Please design the left front link that carries a lid up and back, 12 a year, in a clean room at 15 to 40 °C.

Datum: the lower pivot's axis and the side plate's inner face. The lid's flank is parallel, 12.7 inward. With the lid shut, the upper pivot is 26.7 forward and 19.4 up; the link then swings 74° up and back. The lower shoulder screw stands on the side plate, the upper on the lid: shoulders 8 long, heads 12 x 2.5. Plastic bushes press in, 5.3 long with flanges 15 x 2 toward the face each screw stands on. Their seats are 10 (lower) and 11.5 (upper), both H7.

The link also holds a 6 x 12 steel pin, 12.05 forward and 4.9 below the datum when shut, spanning 3.2 to 15.2 from the plate. With the link 6° short of raised, a ledge can push it upward with 1.65 kN, centred 13.95 from the plate. Raised, the link's rear flank leans on a stop face 8.5 from the pivot line.

The link joins two pivots 33 apart and carries a pin on a short toe. At 12 a year it is milled from 8 mm 6061-T6 plate. Centred in the 12.7 gap, 8 leaves 2.35 each side, enough for the 2 mm bush flanges.

The shank is 17 wide, so its flank meets the stop face at 8.5 and leaves 3.5 of wall round the lower bush. Each bush seat is 5.3 deep. The remaining 2.7 opens into a recess that takes all but 0.15 of the 2.5 screw head: from inside at the lower eye, from outside at the upper.

The toe is 15 wide and blends into the shank with 6.5 radii. Its pin hole is 5.98, for a press fit, and goes right through, so the pin sits 7.15 deep. With the push 3.6 outside the link's face, bearing pressure peaks near 270 MPa at the hole's mouth. This alloy bears about 380, but only with two pin diameters of metal, 12, from the pin's axis to the edge in the line of the push. A toe 11 wide, centred on the pin, has 5.5, which leaves 380 x 5.5 / 12 = 174 MPa: its mouth is loaded to 1.55 times what it bears, and yields. The push runs toward the shank's upper end, 14° outward from the shank's line. So the toe is aimed 10° nearer to the shank than the pin, and its round end is centred 17 from the lower pivot, where the pin is at 13. That puts 12.2 of metal in the line of the push, and the mouth bears the full 380, 1.4 times the peak.

CAD program (build123d, mm):

```python
"""Left lift link. The origin is in the middle of the lower eye, 6.35 inward from the side plate's face; x runs to the upper pivot, z toward the plate."""

from build123d import *

DOWEL_PRESS = 0.02
CRANK = 33
LINK_W, LINK_T = 17, 8
# Bushes: seat, bore, recess
PIVOT_BUSH = (10, 8.2, 13)  # the bore closes by 0.1 as the bush is pressed in
FLOATING_BUSH = (11.5, 9.2, 13.5)  # the lid's front corners float in it, so that the lid settles flat on its seal
BUSH_L = 5.3
TOE_L, TOE_W, TOE_ANGLE, TOE_BLEND = 17, 15, -48, 6.5  # leaves two pin diameters of metal in the line of the push
GATE_PIN_D = 6
GATE_PIN_REACH, GATE_PIN_ANGLE = 13, -58  # from the lower pivot
BELOW = (Align.CENTER, Align.CENTER, Align.MAX)
FLIP = Rot(180, 0, 0)


def up(height):
    return Pos(0, 0, height)


TOE = Rot(0, 0, TOE_ANGLE) * Pos(TOE_L, 0)
GATE_PIN = Rot(0, 0, GATE_PIN_ANGLE) * Pos(GATE_PIN_REACH, 0)


def drill(diameter, depth):
    Cylinder(diameter / 2, depth, align=BELOW, mode=Mode.SUBTRACT)


def crank_eyes(upper):
    """Two bush seats: the lower screw's head is sunk from inside, the upper one's from outside."""
    for place, (seat, _, recess) in ((FLIP * up(LINK_T / 2), PIVOT_BUSH), (Pos(CRANK, 0, LINK_T / 2), upper)):
        with Locations(place):
            drill(seat, LINK_T)
            drill(recess, LINK_T - BUSH_L)


with BuildPart() as link:
    with BuildSketch() as outline:
        shank = SlotCenterPoint((CRANK / 2, 0), (CRANK, 0), LINK_W)
        toe = SlotCenterPoint(TOE.position / 2, TOE.position, TOE_W)
        ends = [Vector(end) for end in shank.vertices() + toe.vertices()]
        fillet(outline.vertices().filter_by(lambda corner: Vector(corner) not in ends), TOE_BLEND)
    extrude(amount=LINK_T / 2, both=True)
    crank_eyes(FLOATING_BUSH)
    with Locations(GATE_PIN * up(LINK_T / 2)):
        drill(GATE_PIN_D - DOWEL_PRESS, LINK_T)

result = link.part
```
